This part carries a mower's track sprocket on its gearmotor shaft. The shaft is 20 mm across and 39 mm long from a 25 mm shoulder, which is the datum. It has a 6 × 6 × 32 mm round-ended key centred 20 mm from the shoulder, and an M8 thread in its end for a screw with a 28 mm washer. The sprocket is a 12 mm plate of 450 HB wear steel with a 38.3 mm centre hole; its outer face must lie 40 mm from the shoulder. Peak torque is 80 N m in both directions, with many reversals. The sprocket must run true, or the track's tension will pulse. Mud and water reach the hub. A worn sprocket is changed in the field together with this part. Quantity: two per machine, 800 a year.

Since hub and sprocket are replaced together, I weld them, which needs no bolts in the mud. That calls for an easily welded steel, S235, turned from bar.

The key decides whether mild steel is enough. At 10 mm radius, 80 N m makes 8 kN. It bears on about 2.6 × 26 mm of keyway side, so 118 MPa, half the yield stress.

The body is 44 mm across and 28 mm long. A 38 mm spigot, 12 mm long, centres the plate, which rests against the 3 mm step. The total of 40 mm is 1 mm more than the shaft, so the end washer clamps the hub against the shoulder and not the shaft's end. Over the keyway 6.2 mm of wall remains in the spigot. Welding distorts the bore, so it is reamed to 20 mm afterwards and then broached for the key.

The part in CadQuery (millimetres):

```python
"""Sprocket hub."""

import cadquery as cq

LEAD_IN = 0.5
SPROCKET_T = 12
DRIVE_D, DRIVE_KEY, SPROCKET_HUB = 20, (6, 32), (44, 38, 40)


def keyway_depth(bore, key):
    """From the axis to the floor of a hub's keyway."""
    return bore / 2 + key / 2 - 0.2


def hub(outside, spigot, length, step, bore, key):
    """A keyed hub with a spigot at its top for the plate that is welded to it."""
    keyway = cq.Workplane("XY").box(keyway_depth(bore, key), key, length, centered=(False, True, False))
    return (
        cq.Workplane("XY")
        .circle(outside / 2)
        .extrude(length - step)
        .faces(">Z")
        .workplane()
        .circle(spigot / 2)
        .extrude(step)
        .faces(">Z")
        .workplane()
        .hole(bore)
        .faces("<Z or >Z")
        .edges()
        .chamfer(LEAD_IN)
        .cut(keyway)
    )


result = hub(*SPROCKET_HUB, SPROCKET_T, DRIVE_D, DRIVE_KEY[0])
```
